One conductor must serve the same pin of eight C13 outlets in a row, and feed a further outlet beyond them.
- Pins: 4 × 2 mm, wide side along the row, 29.5 mm apart.
- The outlet bodies' rear faces are the datum. Behind them the rail has 7.9 mm of depth, in grooves 4.2 mm wide. Rails for the other pins run 7 mm to each side.
- In front, each body has a chamber 6.6 mm along the row and 6.1 mm across. From 13.7 mm forward, pips 2.4 mm wide stand in it, and the contact must straddle them.
- Closing plates reach up to 8 mm past the end pins.
- Wires push onto 6.3 × 0.8 mm tabs from behind, one at each end.
- 20 A continuous.
- Three such contacts together hold a plug with 10 to 50 N.
- 24,000 a year.

I fold one strip of 0.8 mm brass C260 into a channel and let eight pairs of leaves grow from its edges, so no joint lies between outlets. At this number a progressive die pays. Brass springs and conducts, the 0.8 mm strip gives the tabs their thickness, and tin keeps the contacts clean.

The channel's 13.8 mm² carries 20 A at 1.5 A/mm². The necks of the tabs, 5.9 mm wide, run at 4.2 A/mm² over 1 mm.

Each leaf is 5.8 mm wide and 14 mm long. The pair stands 0.9 mm apart at the throat, so a pin spreads each leaf by 0.55 mm. I estimate 11 N a leaf, still to be tested; six leaves at a friction of 0.17 to 0.45 then hold with 11 to 30 N. The mouths flare to 2.8 mm and straddle the pips.

The tabs start 8.4 mm past the end pins, just clear of the closing plates, and have a 1.6 mm hole for the terminal's dimple.

The part in FreeCAD (millimetres):

```python
"""Bus rail. One pole of all eight C13 outlets of a bank, in one piece."""

import FreeCAD as App
import Part
from FreeCAD import Vector

C13_PITCH = 29.5
C13_COUNT = 8
C13 = dict(leaf=5.8, throat=0.85, pairs=C13_COUNT, tabs=(-1, 1))
STRIP, STRIP_R, CHANNEL = 0.8, 0.8, 7.9
LEAF, FLARE, MOUTH, HEEL_Y = 14, 2.5, 1.8, 1.7  # the leaves end over 5 behind the face of a C13
TAB_END, PLAIN_END, TAB_SLIT, NECK = 7.4, 4.7, 1, 5.9  # the channel ends so far from the middle of a leaf
TAB, TAB_REACH, TAB_LEAD, DETENT, DETENT_AT = (6.3, 8), 18, 1, 1.6, 4  # quick-connect tab 6.3 x 0.8, IEC 61210
X = Vector(1, 0, 0)


def bent(points, thickness, radius):
    """The section of bent sheet, from its middle line and inside radius."""
    normals = [X.cross(b - a).normalize() for a, b in zip(points, points[1:])]
    half = thickness / 2
    corners = []
    for p, n, m in zip(points[1:-1], normals, normals[1:]):
        turn = (radius + half) * (1 if n.cross(m).x > 0 else -1)  # positive to the left
        center = p + (n + m) * (turn / (1 + n.dot(m)))
        corners.append((center, turn, [n, (n + m).normalize(), m]))

    # Along one face of the sheet, and back along the other
    outline = [[points[0] + normals[0] * half]]
    for center, turn, ways in corners:
        outline.append([center + w * (half - turn) for w in ways])
    outline.append([points[-1] + normals[-1] * half])
    outline.append([points[-1] - normals[-1] * half])
    for center, turn, ways in reversed(corners):
        outline.append([center - w * (half + turn) for w in reversed(ways)])
    outline.append([points[0] - normals[0] * half])

    edges = []
    for stop, following in zip(outline, outline[1:] + outline[:1]):
        if len(stop) == 3:
            edges.append(Part.Arc(*stop).toShape())
        edges.append(Part.LineSegment(stop[-1], following[0]).toShape())
    return Part.Face(Part.Wire(edges))


def leaf(kind):
    """Heel, throat and mouth, on the middle line of one side of a contact."""
    return [(HEEL_Y, STRIP / 2 - CHANNEL), (kind["throat"], LEAF - FLARE), (MOUTH, LEAF)]


def tab_plane(kind):
    """The middle plane of the side that carries the tabs: its origin at the channel's edge, y toward the leaves."""
    heel, throat, _ = leaf(kind)
    way = Vector(0, throat[0] - heel[0], throat[1] - heel[1]).normalize()
    origin = Vector(0, heel[0], heel[1]) - way * (heel[1] / way.z)
    return App.Placement(origin, App.Rotation(Vector(0, 1, 0), way))


def channel_ends(kind):
    return -TAB_END, (kind["pairs"] - 1) * C13_PITCH + (TAB_END if 1 in kind["tabs"] else PLAIN_END)


kind = C13

# A pin 2 thick spreads each leaf by 0.55, at 11 N
side, (left, right) = leaf(kind), channel_ends(kind)
section = bent(
    [Vector(left, y, z) for y, z in [(-y, z) for y, z in side[::-1]] + side],
    STRIP,
    STRIP_R,
)
part = section.extrude(X * (right - left))

# Only the leaves stand above the channel
gaps = Part.makeBox(right - left, 8 * MOUTH, 2 * LEAF, Vector(left, -4 * MOUTH, 0))
leaves = [
    Part.makeBox(
        kind["leaf"], 4 * MOUTH, 2 * LEAF, Vector(i * C13_PITCH - kind["leaf"] / 2, -2 * MOUTH, 0)
    )
    for i in range(kind["pairs"])
]
part = part.cut(gaps.cut(leaves))

# Tabs, each on a neck at an end of the channel
tip = TAB_SLIT + TAB[0]
profile = [
    (0, 0),
    (tip, 0),
    (tip, TAB_LEAD - TAB_REACH),
    (tip - TAB_LEAD, -TAB_REACH),
    (TAB_SLIT + TAB_LEAD, -TAB_REACH),
    (TAB_SLIT, TAB_LEAD - TAB_REACH),
    (TAB_SLIT, -NECK),
    (0, -NECK),
    (0, 0),
]
tabs = []
for s, end in zip(kind["tabs"], (left, right)):
    outline = Part.makePolygon([Vector(end + s * x, y, -STRIP / 2) for x, y in profile])
    tab = Part.Face(outline).extrude(Vector(0, 0, STRIP))
    detent = Part.makeCylinder(
        DETENT / 2,
        STRIP,
        Vector(end + s * (TAB_SLIT + TAB[0] / 2), DETENT_AT - TAB_REACH, -STRIP / 2),
    )
    tab = tab.cut(detent)
    tab.Placement = tab_plane(kind)
    tabs.append(tab)

result = part.multiFuse(tabs).removeSplitter()
Part.show(result)
```
